- Seals a screwed lid on a tube that holds air at up to 7 bar.
- Tube: its rim is a flat ring, from 51 to 53.6 mm across.
- Lid: a flat roof in a recess 55.4 mm across and 4 mm deep. An air port of 9.7 mm in its middle must stay open.
- Way in: past the lid's thread, about 53.9 mm inside its crests. The seal should not fall out when the lid is off.
- The lid has no hard stop; a hand tightens it on to the seal, several times a day.
- Shop air with traces of oil, indoors.
- 300 a year, plus spares.

A plain flat ring does this, and 300 a year wouldn't repay a mould. It is cut from 3 mm nitrile sheet, which stands oily air.

The outside is 54.8 mm. That drops into the 55.4 mm recess with 0.3 mm a side, yet is wider than the thread's crests, so the ring is flexed in once and then stays with the lid.

The inside is 44 mm, which makes the ring 5.4 mm wide. Being nearly twice as wide as it is thick, it lies flat while the lid turns on it. It also reaches 3.5 mm inside the tube's bore, where the air presses it up against the roof. The port stays well clear.

Tightened by 0.6 mm, the rubber is squeezed by a fifth. It takes up small errors in rim and roof, and still has 2.4 mm of thickness left.

The model, in CadQuery:

```python
"""Cap seal."""

import cadquery as cq

SEAL = (54.8, 44, 3)


result = cq.Workplane("XY").circle(SEAL[0] / 2).circle(SEAL[1] / 2).extrude(SEAL[2])
```
